The pinion that drives a steering servo's output wheel takes the full kick of the road. Heights start at its lower end face.

It runs on a fixed pin, 1.48 mm thick up to 4.5 mm and 1.47 mm above. The output wheel has 42 teeth, module 0.4, 20 degrees, shift −0.35, backlash included. It stands 10.2 mm away, between 0 and 5.1 mm; the reduction is 4.67. The tangential tooth load at stall is 193 N.

A hardened wheel, 13.6 mm across and 1.5 mm wide, drives this pinion and must be fixed to it above the output wheel, clear of it. Its bore will be cut to suit, up to 5 mm across, and the joint passes 0.37 N m, friction in the output mesh included. The cover's stop is at 7.1 mm.

Bores this small cannot be finished after hardening. Greased; 3,000 a year.

With 42 teeth opposite and a reduction of 4.67, the pinion has nine teeth of module 0.4. The +0.35 shift keeps the centre distance and moves the root out by 0.14 mm. That leaves 0.69 mm between root and bore.

The pinion is 7 mm long. Full teeth run up to 5.5 mm, covering the output wheel and holding the driving wheel 0.4 mm above it. Over the last 1.5 mm the blank is turned down to a 3.7 mm stub with a shoulder under the wheel. The wheel grips the ground lands, and its inner teeth enter the gaps; at 0.37 N m I would not trust a plain round press alone.

It is hobbed from 16MnCr5 and case-hardened, for a hard flank over a tough core. The 1.5 mm bore is reamed first, and leaves 0.02 mm of play on the pin's thicker part.

CAD program (build123d, mm):

```python
"""Third pinion."""

from collections import namedtuple
from math import acos, cos, degrees, pi, radians, sin, tan
from build123d import *

Gear = namedtuple("Gear", "module teeth shift backlash pressure_angle", defaults=(0, 20))
PINION_3 = Gear(0.4, 9, 0.35)
PIN_BORE = 1.5
WHEEL_3_WIDTH = 1.5
PINION_3_LENGTH = 7
LARGE_STUB_D = 3.7


def polar(radius, angle, about=(0, 0)):
    return about[0] + radius * cos(radians(angle)), about[1] + radius * sin(radians(angle))


def tip_d(gear):
    return gear.module * (gear.teeth + 2 + 2 * gear.shift)


def half_tooth(gear, radius):
    """Half the angle that an involute tooth takes up at that radius, in degrees."""
    pressure, pitch_r = radians(gear.pressure_angle), gear.module * gear.teeth / 2
    thickness = gear.module * (pi / 2 + 2 * gear.shift * tan(pressure)) - gear.backlash
    roll = acos(min(1, pitch_r * cos(pressure) / radius))
    return degrees(thickness / (2 * pitch_r) + tan(pressure) - pressure - tan(roll) + roll)


def gear_outline(gear):
    """Involute teeth with round roots; the first tooth lies on +x."""
    tip, pitch = tip_d(gear) / 2, 360 / gear.teeth
    root = tip - 2.25 * gear.module
    base = gear.module * gear.teeth / 2 * cos(radians(gear.pressure_angle))
    foot = max(base, root + 0.2 * gear.module)
    flank = [(r, half_tooth(gear, r)) for r in (foot + (tip - foot) * k / 4 for k in range(5))]
    with BuildSketch() as outline:
        with BuildLine():
            for middle in (k * pitch for k in range(gear.teeth)):
                rising = [polar(r, middle - half) for r, half in flank]
                falling = [polar(r, middle + half) for r, half in reversed(flank)]
                Spline(*rising)
                ThreePointArc(rising[-1], polar(tip, middle), falling[0])
                Spline(*falling)
                ThreePointArc(falling[-1], polar(root, middle + pitch / 2), polar(foot, middle + pitch - flank[0][1]))
        make_face()
    return outline.sketch


gear = PINION_3
length = PINION_3_LENGTH
stub_d = LARGE_STUB_D
stub_from = PINION_3_LENGTH - WHEEL_3_WIDTH
stub_length = WHEEL_3_WIDTH

teeth = gear_outline(gear)
with BuildPart() as pinion:
    extrude(teeth, length)
    with BuildSketch(Plane.XY.offset(stub_from)):
        Circle(tip_d(gear))
        Circle(stub_d / 2, mode=Mode.SUBTRACT)
    extrude(amount=stub_length, mode=Mode.SUBTRACT)
    Hole(PIN_BORE / 2)

result = pinion.part
```
